Four legs hold an underwater vehicle's frame above its two skids; this note is for one of them, forty a year.

Heights are from the floor. The skid is a 20 mm square T-slot profile from 0 to 20, the rail above it the same profile from 114 to 134. Their inner faces are flush, and each has a 6 mm slot for M5 nuts at mid-height (10 and 124). The leg goes on those inner faces. Other parts lie across the rail's top, so don't rise above 134. Inboard you have 15 mm, screw heads included, and 165 mm of rail is free lengthwise.

Loads: the whole vehicle set down on one leg, 320 N, or a sideways shove of 100 N at floor level. Keep it open to cross-flow. It works in fresh and salt water, on gravel and concrete.

Both profiles offer a flush face, so the leg is a flat plate 9 mm thick, which leaves room for screw heads in the 15 mm. It is printed solid in PETG, lying flat: the layers run in the plate's plane, and a sideways shove doesn't peel them apart.

The leg is 154 mm long overall, with three 5.5 mm holes at 46 mm pitch along its top; the narrower foot has two, 52 mm apart. The plate spans heights 2 to 134, so the skid touches the ground and the leg doesn't.

Two windows let water through and leave three struts. At the windows' upper edge these add up to 60 mm of width, so the shove gives 100·108·6/(60·9²) = 13 MPa, against about 45 for PETG. Set down on one leg, they see 320/(60·9) = 0.6 MPa of compression. The skid stands beside the plate, so this load bends them too: with a stone under the skid's outer edge, 20 + 4.5 = 24.5 mm from the plate's middle, that adds 320·24.5·6/(60·9²) = 9.7 MPa. The 10 MPa in all is still less than the shove gives. The windows' corners are rounded by 3 and 4 mm.

CAD program (build123d, mm):

```python
"""Leg, lying flat: y is the height from the floor, x runs along the rail from the first top screw, and z = 0 is the middle of the plate's thickness."""

from build123d import *

RAIL = 20
TUBE_Z = 244
RAIL_RISE = 120
LOW_Z = TUBE_Z - RAIL_RISE
CLEAR = {3: 3.4, 4: 4.5, 5: 5.5, 6: 6.6, 8: 9}
LEG_T = 9
LEG = ((-30, 134, 2), (114, 134, 8), (124, 120, 8), (116, 2, 4), (24, 2, 4))
LEG_WINDOWS = (((4, 108, 3), (58, 108, 3), (66, 28, 4), (42, 28, 4)), ((78, 108, 3), (106, 108, 3), (99, 28, 4), (85, 28, 4)))
LEG_TOP_SCREWS, LEG_FOOT_SCREWS = (0, 46, 92), (44, 96)


def outline(corners):
    """A polygon whose corners are (x, y) or (x, y, radius)."""
    area = sum(a[0] * b[1] - a[1] * b[0] for a, b in zip(corners, [*corners[1:], corners[0]]))
    with BuildSketch() as face:
        Polygon(*[c[:2] for c in corners[:: 1 if area > 0 else -1]], align=None)
        for x, y, radius in (c for c in corners if len(c) > 2):
            fillet(face.vertices().sort_by_distance((x, y, 0))[0], radius)
    return face.sketch


with BuildPart() as leg:
    with BuildSketch():
        add(outline(LEG))
        add([outline(window) for window in LEG_WINDOWS], mode=Mode.SUBTRACT)
        with Locations(*[(x, LOW_Z) for x in LEG_TOP_SCREWS], *[(x, RAIL / 2) for x in LEG_FOOT_SCREWS]):
            Circle(CLEAR[5] / 2, mode=Mode.SUBTRACT)
    extrude(amount=LEG_T / 2, both=True)

result = leg.part
```
